Two upright posts in the control tower of a driverless vehicle carry an electrical box of about 70 kg. This part ties their upper ends together.

- Posts: square tube, 40 × 40 mm, centres 580 mm apart, so the facing sides are 540 mm apart. Their tops are 1,090 mm above the floor.
- The box bolts to both posts on a pattern 580 mm wide. The posts must keep that spacing while the box is out.
- A rear wall of sheet touches the back of both posts; the roof's underside is 7.5 mm above their tops. Stay inside both.
- The joints are closed all round, and the frame then goes through a powder-coating oven.
- Make 40 a year.

Square tube of the posts' own section, 40 × 40 × 4 mm in S235, lies flush with them at the top and against the rear wall. Two square saw cuts bring it to 540 mm, the distance between the posts, so its length sets their spacing during welding.

Welding shuts the tube at both ends. Air trapped inside would blow through the last of the weld while it is molten, and in the oven it would push out through any pore and blister the coat, so I drill one 6 mm vent through a single wall, 40 mm from one end. The beam is fitted with the vent on its underside.

The part in OpenSCAD (millimetres):

```openscad
// Tower beam, drawn on end: z = 0 is the sawn end nearer the vent, and z runs along the tube. Fitted, it lies level with +y down.

$fn = 96;

POST = 40;
POST_WALL = 4;
POST_R = 8;
POST_Y = 290;
VENT_D = 6;
eps = 0.01;

module rounded_rect(w, h, r) {
    offset(r = r)
        square([w - 2 * r, h - 2 * r], center = true);
}

module box_tube(w, h, wall, r, length) {
    linear_extrude(height = length)
        difference() {
            rounded_rect(w, h, r);
            rounded_rect(w - 2 * wall, h - 2 * wall, r - wall);
        }
}

module beam() {
    difference() {
        box_tube(POST, POST, POST_WALL, POST_R, 2 * POST_Y - POST);
        // the tube is welded shut at both ends, and breathes here
        translate([0, POST / 2 + eps, POST])
            rotate([90, 0, 0])
                cylinder(d = VENT_D, h = 2 * POST_WALL + eps);
    }
}

beam();
```
